- The job: take a motor hub's torque and drive one edge of a plastic link track. A second toothed plate, 28 mm inboard, drives the other edge.
- Track: round barrels of 3.8 mm at 8.4 mm pitch, 16 to a turn. The teeth run in lanes 3.6 mm wide, with a floor 3.5 mm beyond the line of the barrels' axes.
- Hub, on the axis: 15.5 mm face, central M4 screw, and a 2.5 mm dowel 5 mm from the axis at 180°, standing 1.8 mm proud with a 0.25 mm chamfer.
- Three M3 posts to the second plate, on an 11 mm radius, the first at 0° in line with a barrel.
- Torque 2.2 N m for ten seconds, 1.1 N m steady, both ways. Half goes on through the posts.
- The teeth of both plates must line up when assembled.
- Dust and dry soil; 1,000 a year.

Sixteen barrels at 8.4 mm pitch lie on a radius of 21.5 mm, so the peak pull is 102 N, about 51 N for this plate. The dowel is the hard spot: 2.2 N m at 5 mm is 440 N, on 2.5 x 1.55 mm of full contact, or about 114 MPa. The real contact is narrower and the torque reverses, so I choose 6061-T6 over a softer sheet.

At 1,000 a year a laser cuts the profile without a tool. The plate is 2 mm thick, which leaves 0.8 mm each side in the track's lane. Each seat has a radius of 2.05 mm, a little over the barrel's 1.9, and wraps it by 130°. Straight flanks of about 2 mm lead to rounded tips.

Three windows lighten the web between the post holes. A 2.5 mm hole at 16 mm radius takes a pin through both plates, which holds their teeth in line while the screws are tightened.

The model, in build123d:

```python
"""Outer sprocket plate."""

import math
from build123d import *

AXLE_HOLE = 4.3
LINK_PITCH = 8.4
KNUCKLE_R = 1.9
WHEEL_D = 46
DISC_T = 2
POSTS = 3
POST_R = 11
POST_HOLE = 3.2
WINDOW_IN = 13
WINDOW_ARC = 68
WINDOW_CORNER = 1.5
TEETH = 16
PITCH_R = LINK_PITCH / 2 / math.sin(math.pi / TEETH)
SEAT_R, SEAT_ARC, FLANK_L, TIP_R, TIP_ROUND = KNUCKLE_R + 0.15, 130, 2.2, 24.6, 0.6
ROOT_R = PITCH_R - KNUCKLE_R - 0.05
SPROCKET_WINDOW_OUT = 17
DOWEL_X = -5
DOWEL_HOLE = 2.7
PHASE_HOLE = (16, 2.5)  # x, diameter: a pin through both plates lines their teeth up while the screws are tightened
OUTER_PLATE_HOLES = [(0, AXLE_HOLE), (DOWEL_X, DOWEL_HOLE), PHASE_HOLE]


def polar(r, degrees):
    return Vector(r * math.cos(math.radians(degrees)), r * math.sin(math.radians(degrees)))


def wheel_openings(window_out):
    """Three curved windows between three holes for the posts' screws."""
    with BuildSketch() as window:
        Circle(window_out)
        Circle(WINDOW_IN, mode=Mode.SUBTRACT)
        Polygon((0, 0), polar(WHEEL_D, -WINDOW_ARC / 2), polar(WHEEL_D, WINDOW_ARC / 2), align=None, mode=Mode.INTERSECT)
        fillet(window.vertices(), WINDOW_CORNER)
    with BuildSketch() as openings:
        with PolarLocations(0, POSTS, 180 / POSTS):
            add(window.sketch)
        with PolarLocations(POST_R, POSTS):
            Circle(POST_HOLE / 2)
    return openings.sketch


def sprocket_outline(holes):
    """Round seats for the track's barrels, straight flanks and pointed tips; a seat lies on +X."""
    step, bottom = 360 / TEETH, Vector(ROOT_R, 0)
    lip = Vector(ROOT_R + SEAT_R, 0) + polar(SEAT_R, 180 - SEAT_ARC / 2)
    shoulder = lip + polar(FLANK_L, 90 - SEAT_ARC / 2)
    turned = lambda p, k, way=1: Vector(p.X, way * p.Y).rotate(Axis.Z, k * step)
    with BuildSketch() as plate:
        with BuildLine():
            for k in range(TEETH):
                ThreePointArc(turned(lip, k, -1), turned(bottom, k), turned(lip, k))
                FilletPolyline(turned(lip, k), turned(shoulder, k), polar(TIP_R, (k + 0.5) * step), turned(shoulder, k + 1, -1), turned(lip, k + 1, -1), radius=TIP_ROUND)
        make_face()
        add(wheel_openings(SPROCKET_WINDOW_OUT), mode=Mode.SUBTRACT)
        for x, d in holes:
            with Locations((x, 0)):
                Circle(d / 2, mode=Mode.SUBTRACT)
    return plate.sketch


with BuildPart() as plate:
    extrude(sprocket_outline(OUTER_PLATE_HOLES), amount=DISC_T, dir=(0, 0, 1))

result = plate.part
```
